Two small servo motors in a robot's wrist each drive a toothed belt, and each needs a carrier that lets the belt be tensioned. One design should serve both, 400 a year.

The motor has a 40 mm square flange, a 30 mm pilot 2.5 mm high and four M4 clearance holes on a 46 mm circle, on the diagonals. It hangs inside the housing, through a window 48 mm high. The housing's outer face has four M4 threads round the motor's axis, 28 mm apart along the belt and 58 mm across it. The pulley begins 8 mm above that face. Under the cover there is room for 73 mm across the belt and 54 mm along it, travel included. Allow at least 4 mm of travel. The belt's working pull peaks at about 40 N.

A flat plate across the window does the job: 46 by 71 mm, so it bears on the housing above and below the 48 mm opening. The motor hangs under it, centred by its pilot in a 30.2 mm bore.

Four slots, 4.5 by 8.5 mm, run along the belt. An M4 screw has 4.5 mm of travel in them, and the plate still stays within the 54 mm of room. Once tight, the four screws hold the belt's pull and its pretension by friction with ease.

The thickness, 4.76 mm, gives the motor's screws, two on one diagonal, nearly seven turns of M4 thread in steel, and leaves 3.2 mm under the pulley. Tapping the plate saves loose nuts.

S235 is laser-cut, tapped, tumbled and zinc plated. The outline is symmetrical, so the same plate fits either side of the wrist.

The part in OpenSCAD (millimetres):

```openscad
// Motor plate.

$fn = 96;

CLEAR_4 = 4.5;  // clearance hole for M4
SERVO_40_PILOT = 30;
SERVO_40_PCD = 46;
SERVO_40_SCREW = 4;
TAPPED_PLATE_T = 4.76;
MOTOR_PLATE = [46, 71, 4];  // width, height, corner radius
MOTOR_PLATE_SCREWS = grid(28, 58);
TENSION = 4;
eps = 0.01;

function polar(r, angle) = [r * cos(angle), r * sin(angle)];

function ring(pcd, count, start = 0) =
    [for (k = [0 : count - 1]) polar(pcd / 2, start + 360 * k / count)];

function grid(width, height) =
    [for (c = [[-1, -1], [1, -1], [1, 1], [-1, 1]]) [c[0] * width / 2, c[1] * height / 2]];

module oblong(width, height, radius) {
    hull()
        for (spot = grid(width - 2 * radius, height - 2 * radius))
            translate(spot) circle(r = radius);
}

difference() {
    linear_extrude(TAPPED_PLATE_T)
        difference() {
            oblong(MOTOR_PLATE[0], MOTOR_PLATE[1], MOTOR_PLATE[2]);
            circle(d = SERVO_40_PILOT + 0.2);
            // slots that let the motor slide to tension the belt
            for (spot = MOTOR_PLATE_SCREWS)
                translate(spot) oblong(CLEAR_4 + TENSION, CLEAR_4, CLEAR_4 / 2);
        }
    // tapped holes for the motor's screws
    for (spot = ring(SERVO_40_PCD, 2, 45))
        translate([spot[0], spot[1], -eps])
            cylinder(d = SERVO_40_SCREW, h = TAPPED_PLATE_T + 2 * eps);
}
```
